Two keys on top of a floor robot have to work switches on the circuit board well below the cover, and keep spilt water out.

Heights are from the board's upper face. The switches are 28 mm apart and their tops stand at 5 mm. The cover's underside is at 12.9 mm and its top at 15.9 mm. Its opening is a band 65 mm long and 19 mm wide, curved to a radius of 129 mm, with its corners rounded to 5 mm; the switches lie 0.8 mm outside its middle line, away from the curve's centre. Around the opening the cover's underside is free for 3 mm.

Nothing may be screwed or glued, and the keys must not rattle or stay down. The board can bear light pressure beside the switches. One per robot, 200,000 a year.

Silicone lets one pressed piece be both keys, the seal and its own fastening. It fills the opening flush with the cover. A flange 2.5 mm wide and 1.2 mm thick lies under the edge and keeps water out.

Nothing else holds it, so four legs stand on the board. They are 0.2 mm longer than the space and press the flange against the cover when the robot is closed.

The strip is hollow underneath, leaving a 1.4 mm skin that bends under a finger and springs back. From it a 4 mm stem reaches down to each switch and ends 0.2 mm above it, so tolerances don't hold a switch down. Shallow dimples, 9 mm across, show the finger where the keys are.

The model, in FreeCAD:

```python
"""Keypad. Here z counts from the floor, and the board's upper face is at 63.6; x and y count from the centre of the opening's curve, with the robot's front toward -y."""

import math
import FreeCAD as App
import Part
from FreeCAD import Vector

DRAFT = 0.6
SIDES = (1, -1)
TOP = 79.5
SKIN = 3
UNDER_TOP = TOP - SKIN
KEY_Y, KEY_X, KEYS, KEY_SWITCH = -129, 14, (65, 19), 5
BOARD_Z, BOARD_THICK = 62, 1.6


def polar(r, a, z=0):
    """The point at r, a degrees from the front toward the left."""
    return Vector(r * math.sin(math.radians(a)), -r * math.cos(math.radians(a)), z)


def sector(r0, r1, a0, a1, z):
    middle = (a0 + a1) / 2
    return Part.Face(Part.Wire([
        Part.Arc(polar(r1, a0, z), polar(r1, middle, z), polar(r1, a1, z)).toShape(),
        Part.LineSegment(polar(r1, a1, z), polar(r0, a1, z)).toShape(),
        Part.Arc(polar(r0, a1, z), polar(r0, middle, z), polar(r0, a0, z)).toShape(),
        Part.LineSegment(polar(r0, a0, z), polar(r1, a0, z)).toShape(),
    ]))


def key_block(z0, z1, grow=0):
    half, r = math.degrees(KEYS[0] / 2 / -KEY_Y), -KEY_Y
    band = sector(r - KEYS[1] / 2 - grow, r + KEYS[1] / 2 + grow, -half - grow / 2.2, half + grow / 2.2, z0)
    block = band.extrude(Vector(0, 0, z1 - z0))
    corners = [e for e in block.Edges if e.BoundBox.ZLength > (z1 - z0) / 2]
    return block.makeFillet(5 + grow, corners)


def leg(long, wide, y, angle, z0, z1):
    """A leg, true at z0, going down to z1 and narrowing by the draft."""
    high = z0 - z1
    inset = high * math.tan(math.radians(DRAFT))
    x, w = long / 2, wide / 2
    solid = Part.makeWedge(-x, 0, -w, -w + inset, -x + inset, x, high, w, w - inset, x - inset)
    solid.rotate(Vector(0, 0, 0), Vector(1, 0, 0), -90)
    solid.translate(Vector(0, y, z0))
    solid.rotate(Vector(0, 0, 0), Vector(0, 0, 1), angle)
    return solid


keys = [(s * KEY_X, KEY_Y) for s in SIDES]

keypad = key_block(UNDER_TOP, TOP)
keypad = keypad.fuse(key_block(UNDER_TOP - 1.2, UNDER_TOP, 2.5)).removeSplitter()
keypad = keypad.cut(key_block(UNDER_TOP - 1.2, TOP - 1.4, -1.5))

stem_high = TOP - 1.4 - (BOARD_Z + BOARD_THICK + KEY_SWITCH + 0.2)
stem_end = 2 - stem_high * math.tan(math.radians(DRAFT))
stems = [Part.makeCone(2, stem_end, stem_high, Vector(x, y, TOP - 1.4), Vector(0, 0, -1)) for x, y in keys]  # stems

half = KEYS[1] / 2
legs = [leg(long, 3.2, y, s * a, UNDER_TOP - 1.2, BOARD_Z + BOARD_THICK - 0.2)
        for s in SIDES for long, y, a in ((14, KEY_Y - half - 0.4, 8.5), (4.4, KEY_Y + half + 0.5, 9.5))]  # they stand on the board and press the flange to the cover
keypad = keypad.multiFuse(stems + legs).removeSplitter()

for x, y in keys:
    keypad = keypad.cut(Part.makeCylinder(4.5, 0.25, Vector(x, y, TOP - 0.25)))

result = keypad
Part.show(result)
```
